Both sides of a robot's shoulder have an open pocket that shows screws, a bearing and, on one side, a cable joint. We want a cover for it, 4,000 a year, and the same piece should fit left and right.

Take the arm's outer face as zero, on the shoulder axis. The pocket is about 51 mm across. Three M2 threads lie on a 16 mm radius, one of them pointing away from the arm's beam and the others at ±120° from it, in seats 2 mm below the face. A cable hole of 6.2 mm radius lies 34.5 mm from the axis, toward the beam, and must be covered too. The cable rises to 0.3 mm above the face.

The arm's side is a disc of 32 mm radius that runs into a beam 44 mm wide. A thin disc of 18.8 mm radius will be stuck on afterwards to hide the screws. The cover carries no load but gets knocked on the bench.

A thin cover in this number suits injection moulding, in ABS, which takes knocks. The tool opens straight, so the rim leans by 3° and no slide is needed.

The outline follows the arm's side: a disc of 29.7 mm radius with a tail that ends 42.5 mm from the axis. The cable hole reaches 40.7 mm, so it is covered by 1.8 mm. Outline and screw pattern are symmetrical about the tail, and the same piece therefore fits either side.

The wall is 1.4 mm. The top lies 2 mm above the face, which leaves 0.6 mm of room below it and 0.3 mm over the cable. Three bosses reach down to the seats. The M2 heads sink into wells and end 0.6 mm below the top, so the disc lies flat over them. A raised ring, 3.5 mm high, surrounds the disc and protects its edge. A solid ring would be 2.9 mm thick from the underside to its top, 3.5 mm above the face: twice the wall, so it would show sink marks and cool slowly. The ring therefore has a groove from below, 1.5 mm deep, from 20.9 to 28.1 mm radius at its mouth and from 23.4 to 26.2 mm at its bottom, which leaves a wall of 1.4 mm. The tail has a shallow sunk field.

CAD program (CadQuery, mm):

```python
"""Shoulder cap."""

from math import hypot, radians, sqrt, tan
import cadquery as cq

CLEAR = {2: 2.4, 2.5: 2.9, 3: 3.4, 4: 4.5}
CAP_HEAD = {2: 3.8, 2.5: 4.5, 3: 5.5}  # ISO 4762
IDLER_BEARING = (20, 27, 4)  # 6704
BEAM_HALF = 22
CHEEK = (38, 44)
SHOULDER_R = 32
CAP_INSET, CAP_WALL, CAP_LOW, CAP_HIGH = 2.3, 1.4, 2, 3.5
CAP_TAIL_R = 42.5
CAP_FIELD, CAP_SINK = (33, 39.5, 13), 0.25  # the sunk field on the shoulder cap's tail: its radii and half its length
CAP_SCREW_R = 16
CAP_BOSS_R = 3.2


def turned(profile):
    """Revolves (radius, z) corners about Z."""
    return cq.Workplane("XZ").polyline(profile).close().revolve(360, (0, 0, 0), (0, 1, 0))


def raised(outline, low, high, taper, inset=0):
    """Lofts an outline from one height to another; the taper narrows it on the way."""
    narrowed = inset + abs(high - low) * tan(radians(taper))
    return cq.Workplane(obj=cq.Solid.makeLoft([outline(low, inset), outline(high, narrowed)], True))


def shoulder_cap_outline(z, inset=0):
    """A disc with a tail along -X, blended into it."""
    r, half = SHOULDER_R - CAP_INSET, BEAM_HALF - CAP_INSET - 1.5
    blend, corner = 25 + CAP_INSET, 5

    # centres of the blends and of the tail's rounded corners
    blend_y = half + blend
    blend_x = -sqrt((r + blend) ** 2 - blend_y**2)
    corner_y = half - corner
    corner_x = -sqrt((CAP_TAIL_R - corner) ** 2 - corner_y**2)

    side = half - inset
    on_disc = (r - inset) / hypot(blend_x, blend_y)
    on_tail = (CAP_TAIL_R - inset) / hypot(corner_x, corner_y)
    return (
        cq.Workplane("XY", origin=(0, 0, z))
        .moveTo(blend_x, side)
        .lineTo(corner_x, side)
        .tangentArcPoint((corner_x * on_tail, corner_y * on_tail), relative=False)
        .tangentArcPoint((corner_x * on_tail, -corner_y * on_tail), relative=False)
        .tangentArcPoint((corner_x, -side), relative=False)
        .lineTo(blend_x, -side)
        .tangentArcPoint((blend_x * on_disc, -blend_y * on_disc), relative=False)
        .tangentArcPoint((blend_x * on_disc, blend_y * on_disc), relative=False)
        .tangentArcPoint((blend_x, side), relative=False)
        .close()
        .val()
    )


def field_outline(z, inset=0):
    """A piece of a ring on the tail, with rounded corners."""
    inner, outer, half = CAP_FIELD
    corner = 1.2
    y = half - corner
    inner_x = -sqrt((inner + corner) ** 2 - y**2)
    outer_x = -sqrt((outer - corner) ** 2 - y**2)

    side = half - inset
    on_inner = (inner + inset) / (inner + corner)
    on_outer = (outer - inset) / (outer - corner)
    return (
        cq.Workplane("XY", origin=(0, 0, z))
        .moveTo(inner_x, side)
        .lineTo(outer_x, side)
        .tangentArcPoint((outer_x * on_outer, y * on_outer), relative=False)
        .tangentArcPoint((outer_x * on_outer, -y * on_outer), relative=False)
        .tangentArcPoint((outer_x, -side), relative=False)
        .lineTo(inner_x, -side)
        .tangentArcPoint((inner_x * on_inner, -y * on_inner), relative=False)
        .tangentArcPoint((inner_x * on_inner, y * on_inner), relative=False)
        .tangentArcPoint((inner_x, side), relative=False)
        .close()
        .val()
    )


def cap_form(r):
    """A low lid with a raised ring round a dished middle."""
    lid = raised(shoulder_cap_outline, 0, CAP_LOW, 3).faces(">Z").edges().fillet(0.9)
    ring = turned([(r - 9.2, CAP_LOW), (r - 1.1, CAP_LOW), (r - 3, CAP_HIGH), (r - 6.7, CAP_HIGH)])
    return lid.union(ring)


BEARING_FLOOR = CHEEK[0] + IDLER_BEARING[2]


def posts(r, low, high):
    """Drafted bosses that narrow downward."""
    post = cq.Solid.makeCone(r, r + tan(radians(1.5)) * (high - low), high - low)
    return (
        cq.Workplane("XY", origin=(0, 0, low))
        .polarArray(CAP_SCREW_R, 0, 360, 3)
        .eachpoint(lambda loc: post.moved(loc), useLocalCoordinates=True)
    )


CAP_FOOT = BEARING_FLOOR - CHEEK[1]
CAP_SEAT = CAP_FOOT + CAP_WALL


def ring_groove(r):
    """Cored from below, so that the raised ring is no thicker than the wall."""
    low, high = CAP_LOW - CAP_WALL, CAP_HIGH - CAP_WALL
    return [(r - 8.8, low), (r - 1.6, low), (r - 3.5, high), (r - 6.3, high)]


cap_wells = posts(CAP_HEAD[2] / 2 + 0.2, CAP_SEAT, CAP_LOW)
cap_holes = (
    cq.Workplane("XY", origin=(0, 0, CAP_SEAT))
    .polarArray(CAP_SCREW_R, 0, 360, 3)
    .circle(CLEAR[2] / 2)
    .extrude(-CAP_WALL)
)

hull = cap_form(SHOULDER_R - CAP_INSET).cut(raised(field_outline, CAP_LOW + 0.1, CAP_LOW - CAP_SINK, 40))

result = (
    hull.cut(raised(shoulder_cap_outline, 0, CAP_LOW - CAP_WALL, 10, inset=CAP_WALL))
    .cut(turned(ring_groove(SHOULDER_R - CAP_INSET)))
    .union(posts(CAP_BOSS_R, CAP_FOOT, CAP_LOW - CAP_WALL))
    .cut(cap_wells)
    .cut(cap_holes)
)
```
